Inside a car's window switch, one conductor joins eight fixed contacts to the ground pin. Sizes are in mm: x from the block's end, y from its middle line, z from its lower rim.

1. Contacts, with 1.2 shanks: at x = 13 and 51, y = -7.5 and 14.5; at x = 25 and 63, y = -14.5 and 7.5. Underside there: z = 5.
2. Plastic pillars, 2.4 across, stand at these four x, y = ±4.4 and ±17.3. Studs of 1.4 rise at y = 4.4 (x = 13, 51) and y = -4.4 (x = 25, 63).
3. Ground pin: 1.8 tail at (78.6, -5.3), on the floor at z = 2.3.
4. Lamp leads, 0.5 square, are soldered at x = 13 and 51, y = ±11.
5. A live strip lies above, underside z = 7.2; its leg comes down to the floor at x = 74.9, from y = 1.5 outward. From x = 74.2 an insulating rib, 1.2 thick, stands on y = 0.
6. Each contact carries 10 A; together 40 A for 10 s.
7. Yearly need: 100,000.

Low resistance and soldered lamp leads point to tinned copper. A progressive die cuts it from 0.6 mm strip in one piece, with no joints between contacts and pin.

A spine 5 mm wide runs along the middle line, with four cross bars of 3.6 mm. The spine has 3 mm² for 40 A; 13 A/mm² warms it by about 0.9 K a second, some 9 K in the 10 s. Where it passes into the leg to the pin, the metal narrows to 4.1 × 0.6 = 2.5 mm². A bar's narrowest place is beside its stud hole, (3.6 - 1.6) × 0.6 = 1.2 mm², and carries 10 A.

The bars run out to y = ±18.5 and so lie on all their pillars. The leg turns aside to y = -1.5 and beyond, clear of the rib, then steps down to the floor, where 2.7 mm of metal surrounds the pin's centre. The flat part's top is at z = 5.6, 1.6 mm below the live strip. The spine ends at x = 73.6, 1.3 mm short of the live strip's leg.

CAD program (FreeCAD, mm):

```python
"""Ground strip."""

import FreeCAD as App
import Part
from FreeCAD import Vector

WIDTH = 44
HEIGHT = 19.6
BAYS = (19, 57)  # x of the rockers' pivots
ROW_Y = 11
LOCK_X = 91
FLOOR_Z = 2.3
FEED_X, FEED_Y = 78.6, 5.3  # ground pin at -y
TAIL_D = 1.8
PILLAR_D, STUD_Y, PILLAR_Y = 2.4, 4.4, 17.3  # four pillars carry each bar; one of the two between its contacts has a stud
STUD_HOLE_D = 1.6
LANE = 3.5
T, BEND_R, CORNER, SLACK = 0.6, 0.6, 0.3, 0.1  # strip; slack of what is staked
BAR_W, SPINE_W, LEG_Y = 3.6, 5, 1.5  # copper for all four motors, 40 A
GROUND_X = 6
GROUND_Z = 5
LEG_X, SPINE_END, DROP_X, PAD_EDGE = 69.5, 73.6, 75.2, 1.5 * TAIL_D  # where the strip steps aside and down; metal round a pin
RIVET_D = 1.2
LEAD_HOLE_D = 0.8
HOLE_D, PIN_HOLE_D = RIVET_D + SLACK, TAIL_D + SLACK
BAR_Y = PILLAR_Y + PILLAR_D / 2
ROCKERS = [(x, y) for x in BAYS for y in (-ROW_Y, ROW_Y)]
POLES = [(x, y + way * LANE, way) for x, y in ROCKERS for way in (1, -1)]
GROUND_TIPS = [(x - way * GROUND_X, y) for x, y, way in POLES]
GROUND_BARS = [x + dx for x in BAYS for dx in (-GROUND_X, GROUND_X)]
GROUND_STUDS = [(x - way * GROUND_X, way * STUD_Y) for x in BAYS for way in (1, -1)]


def plan():
    """A stamped outline: a spine with four bars, and a leg to the pin."""
    spine = Part.makeBox(
        SPINE_END - GROUND_BARS[0], SPINE_W, HEIGHT, Vector(GROUND_BARS[0], -SPINE_W / 2, 0)
    )
    bars = [Part.makeBox(BAR_W, 2 * BAR_Y, HEIGHT, Vector(x - BAR_W / 2, -BAR_Y, 0)) for x in GROUND_BARS]
    leg = Part.makeBox(
        FEED_X + PAD_EDGE - LEG_X,
        FEED_Y + PAD_EDGE - LEG_Y,
        HEIGHT,
        Vector(LEG_X, -(FEED_Y + PAD_EDGE), 0),
    )
    outline = spine.multiFuse(bars + [leg]).removeSplitter()
    upright = [edge for edge in outline.Edges if edge.BoundBox.ZLength > HEIGHT / 2]
    return outline.makeFillet(CORNER, upright)


def line(start, end):
    return Part.LineSegment(start, end).toShape()


def arc(start, end, centre):
    """The short arc from start to end."""
    outward = (start - centre) + (end - centre)
    outward.normalize()
    return Part.Arc(start, centre + outward * (start - centre).Length, end).toShape()


def bent():
    """The strip bent down to the floor, at full width."""
    start = GROUND_BARS[0] - BAR_W / 2
    outer_r = BEND_R + T
    y = -WIDTH / 2
    upper = Vector(DROP_X - T / 2 - BEND_R, y, GROUND_Z - BEND_R)  # centres of the two bends
    lower = Vector(DROP_X + T / 2 + BEND_R, y, FLOOR_Z + outer_r)

    under = [
        Vector(start, y, GROUND_Z),
        upper + Vector(0, 0, BEND_R),
        upper + Vector(BEND_R, 0, 0),
        lower - Vector(outer_r, 0, 0),
        lower - Vector(0, 0, outer_r),
        Vector(LOCK_X, y, FLOOR_Z),
    ]
    over = [
        Vector(start, y, GROUND_Z + T),
        upper + Vector(0, 0, outer_r),
        upper + Vector(outer_r, 0, 0),
        lower - Vector(BEND_R, 0, 0),
        lower - Vector(0, 0, BEND_R),
        Vector(LOCK_X, y, FLOOR_Z + T),
    ]
    profile = Part.Wire([
        line(under[0], under[1]),
        arc(under[1], under[2], upper),
        line(under[2], under[3]),
        arc(under[3], under[4], lower),
        line(under[4], under[5]),
        line(under[5], over[5]),
        line(over[5], over[4]),
        arc(over[4], over[3], lower),
        line(over[3], over[2]),
        arc(over[2], over[1], upper),
        line(over[1], over[0]),
        line(over[0], under[0]),
    ])
    return Part.Face(profile).extrude(Vector(0, WIDTH, 0))


holes = [
    (GROUND_TIPS, HOLE_D),
    (GROUND_STUDS, STUD_HOLE_D),
    ([(x, y) for x in GROUND_BARS[::2] for y in (-ROW_Y, ROW_Y)], LEAD_HOLE_D),
    ([(FEED_X, -FEED_Y)], PIN_HOLE_D),
]

result = bent().common(plan())
for points, d in holes:
    result = result.cut([Part.makeCylinder(d / 2, HEIGHT, Vector(x, y, 0)) for x, y in points])

Part.show(result)
```
